This wall closes the left side and most of the front of a small tractor's hull, and carries a wheel bearing. Datum: ground under the axle; x left, y rearward, z up.
- Outer faces x 230 and y −570; tail y 190; top z 420.
- Meets the opposite wall at x −180. A digging boom needs the front open from there to x −50, up to z 350.
- Bearing at y 0, z 250: 46 mm opening, four M10 on an 83 mm square, 1.9 kN standing.
- Locates a 6.35 mm inner plate from x 60, the 3.4 mm tail wall, and 9.5 mm lugs: deck at y −518, −100, 150; floor at −430, −222, 45, 140.
- Five M6 cover screws at z 404: y −485, −340, −195, −50, 95.
- Castor bracket on the front, x 37 to 167, z 290 to 412: 0.8 kN, 227 mm ahead.
- A motor stand joins the inside of the front, x 66 to 110, above z 295.
- Covers the floor's edge, z 133 to 200.
- Mud and stones; 40 yearly.

Side and front could be two plates with a welded corner, but that seam would sit where the castor bracket's load turns into the side. I make them one sheet of 3.42 mm S235, laser-cut flat and bent on a press brake, round a radius punch, to a 28 mm inside radius at the front corner.

The castor puts 0.8 kN × 227 mm = 180 N m into the front, so the inner plate's tabs come right through it at two heights, one of them behind the bracket. Slots for these, for the tail wall and for the lugs let the hull assemble itself before welding. The deck lugs drop into notches in the top edge.

Over the boom's opening a 70 mm strip stays, which ties this wall to the opposite one. The lower edge dips under the axle and the chain drive, and its corners are rounded to 40 mm. The five screw holes are 8.7 mm, for self-clinching M6 nuts.

The model, in CadQuery:

```python
"""Near skin."""

import math

import cadquery as cq

THIN = 1.9
WALL = 3.42
HEAVY = 6.35
THICK = 9.53
CLEAR = {3: 3.2, 4: 4.5, 5: 5.5, 6: 6.6, 8: 9, 10: 11, 12: 13.5, 20: 20.3}
CLINCH_HOLE = {3: 4.2, 5: 6.4, 6: 8.7}
TAB_L, TAB_Z, LUG_TAB, TAB_PLAY = 30, (250, 360), 16, 0.2  # tabs and slots locate the hull's plates and lugs, and are welded and ground flush
TYRE_R = 250
AXLE_Z = TYRE_R
HALF, FRONT_Y, TAIL_Y, HULL_TOP, CORNER_R = 230, -570, 190, 420, 28
KEEL = [(FRONT_Y, 179), (-526, 179), (-465, 130), (-395, 130), (-268, 191), (-177, 190), (-60, 137), (70, 137), (TAIL_Y, 197)]  # lower edge of the sides
FLOOR_LIFT = 3
LUG_X = 212
FLOOR_BOLTS = [(LUG_X, -430)] + [(side * LUG_X, y) for side in (1, -1) for y in (-222, 45, 140)]
SLOT_X, SLOT_TOP = (-180, -50), 350  # the boom's way through the front
SPINE_X = 60
DECK_BOLTS = [(side * LUG_X, y) for side in (1, -1) for y in (-518, -100, 150)]
SKIRT_SCREW_Y, SKIRT_SCREW_Z = (-485, -340, -195, -50, 95), 404
UNIT_BOLTS = 83
UNIT_WALL_HOLE = 46


def on_floor(x, y):
    """A place on the floor's underside, with z pointing inward and x to the nearer side."""
    (y0, z0), (y1, z1) = next(pair for pair in zip(KEEL, KEEL[1:]) if y < pair[1][0])
    dy, dz = y1 - y0, z1 - z0
    z = z0 + dz * (y - y0) / dy + FLOOR_LIFT * math.hypot(dy, dz) / dy
    return cq.Plane(origin=(x, y, z), xDir=(x, 0, 0), normal=(0, -dz, dy))


outer_r = CORNER_R + WALL
skin = (
    cq.Workplane("XY")
    .moveTo(SLOT_X[0], FRONT_Y)
    .lineTo(HALF - outer_r, FRONT_Y)
    .tangentArcPoint((HALF, FRONT_Y + outer_r), relative=False)
    .lineTo(HALF, TAIL_Y)
    .lineTo(HALF - WALL, TAIL_Y)
    .lineTo(HALF - WALL, FRONT_Y + outer_r)
    .tangentArcPoint((HALF - outer_r, FRONT_Y + WALL), relative=False)
    .lineTo(SLOT_X[0], FRONT_Y + WALL)
    .close()
    .extrude(HULL_TOP)
)

edge = (
    cq.Workplane("YZ")
    .polyline(KEEL + [(TAIL_Y, HULL_TOP), (FRONT_Y, HULL_TOP)])
    .close()
    .extrude(HALF, both=True)
    .edges("|X")
    .edges(cq.selectors.BoxSelector((-HALF, FRONT_Y + 1, 0), (HALF, TAIL_Y - 1, HULL_TOP - 1)))
    .fillet(40)
)
skin = skin.intersect(edge)

wall = cq.Workplane("YZ", origin=(HALF, 0, 0))
unit = cq.Workplane("YZ", origin=(HALF, 0, AXLE_Z))
skin = (
    skin
    .cut(unit.circle(UNIT_WALL_HOLE / 2).extrude(WALL, both=True))
    .cut(unit.rarray(UNIT_BOLTS, UNIT_BOLTS, 2, 2).circle(CLEAR[10] / 2).extrude(WALL, both=True))
    .cut(
        wall.pushPoints([(y, SKIRT_SCREW_Z) for y in SKIRT_SCREW_Y])
        .circle(CLINCH_HOLE[6] / 2)
        .extrude(WALL, both=True)
    )
    .cut(
        wall.pushPoints([(y, HULL_TOP) for x, y in DECK_BOLTS if x > 0])
        .rect(LUG_TAB + TAB_PLAY, 2 * THICK)
        .extrude(WALL, both=True)
    )
    .cut(
        wall.pushPoints([(TAIL_Y - WALL / 2, z) for z in TAB_Z])
        .rect(WALL + TAB_PLAY, TAB_L + TAB_PLAY)
        .extrude(WALL, both=True)
    )
)

for x, y in FLOOR_BOLTS:
    if x > 0:
        skin = skin.cut(
            cq.Workplane(on_floor(x, y))
            .workplane(offset=THIN + THICK / 2)
            .center(HALF - LUG_X, 0)
            .box(3 * WALL, LUG_TAB + TAB_PLAY, THICK + TAB_PLAY)
        )

front = cq.Workplane("XZ", origin=(0, FRONT_Y, 0))
skin = skin.cut(
    front.pushPoints([(SPINE_X + HEAVY / 2, z) for z in TAB_Z])
    .rect(HEAVY + TAB_PLAY, TAB_L + TAB_PLAY)
    .extrude(WALL, both=True)
)
slot = (
    front.polyline([(SLOT_X[0] - 1, 0), (SLOT_X[1], 0), (SLOT_X[1], SLOT_TOP), (SLOT_X[0] - 1, SLOT_TOP)])
    .close()
    .extrude(WALL, both=True)
    .edges("|Y")
    .edges(">X and >Z")
    .fillet(15)
)
skin = skin.cut(slot)

result = skin
```
